Each of the two fairings on our ROV needs a block of buoyancy in its front half. It must lift at least 70 N in fresh water and keep doing so at 300 m.

Datum is the fairing's level long axis, at mid-length. Inside, the fairing is a round tunnel of 126 mm radius that ends in a dome of the same radius, centred 208 mm ahead. A 3 mm steel strip runs under its roof. The block rests on a flat shelf 112.5 mm below the axis. Another block fills the tunnel from 25 mm ahead of the datum towards the stern.

An upright pillar, 16 mm across, stands on the shelf 200 mm ahead; the block is lowered over it. The vehicle is stern-heavy, so the centre of this lift may lie at most 150 mm ahead. Two a year.

At 300 m the block sees about 30 bar, so it is rigid closed-cell foam of 250 kg/m³, not a soft or hollow float. The shape is round about one axis: it is turned, then cut flat underneath and drilled, with no mould.

A radius of 122 mm leaves 4 mm to the fairing, enough for the 3 mm strip. The flat lies 112.5 mm below the axis, on the shelf. An 18 mm hole passes the 16 mm pillar.

The block starts 25 mm ahead of the datum and could fill the whole dome. Then its lift would centre about 159 mm ahead, too far. I cut the nose off square at 270 mm, which brings the centre back to about 145.

What remains is 11.0 litres. Its lift is 11.0 x (1.00 - 0.25) x 9.81 = 81 N, over the 70 N asked.

The part in build123d (millimetres):

```python
"""Front float."""

from build123d import *

HALF_RUN = 208
CROWN_Z = 398
STUD_PITCH = 200
BACKING_R = 122
FLOAT_JOINT = -25
FLOAT_NOSE = -270
FLOAT_HOLE = 18
TUBE_D = 25
TOP_Z = 270
SHELF_T = 3
SHELF_Z = TOP_Z + TUBE_D / 2 + SHELF_T
AFT = (0, 1, 0)
UP = (0, 0, 1)


def at(origin, way=UP, across=None):
    """A place whose z axis points along way."""
    return Plane(origin=origin, z_dir=way, x_dir=across).location


def float_block(start, end, pillars):
    """Along z from the fairing's middle, flat on -y."""
    with BuildPart() as block:
        with BuildSketch(Plane.XZ):
            with BuildLine():
                FilletPolyline((0, start), (BACKING_R, start), (BACKING_R, HALF_RUN), radius=3)
                RadiusArc((BACKING_R, HALF_RUN), (0, HALF_RUN + BACKING_R), -BACKING_R)
                Line((0, HALF_RUN + BACKING_R), (0, start))
            make_face()
            Rectangle(4 * BACKING_R, 2 * end, mode=Mode.INTERSECT)
        revolve(axis=Axis.Z)
        split(bisect_by=Plane.XZ.offset(CROWN_Z - SHELF_Z), keep=Keep.BOTTOM)
        with Locations(*(at((0, 0, z), AFT) for z in pillars)):
            Hole(FLOAT_HOLE / 2)
    return block.part


FRONT_FLOAT = dict(start=-FLOAT_JOINT, end=-FLOAT_NOSE, pillars=[STUD_PITCH])

result = float_block(**FRONT_FLOAT)
```
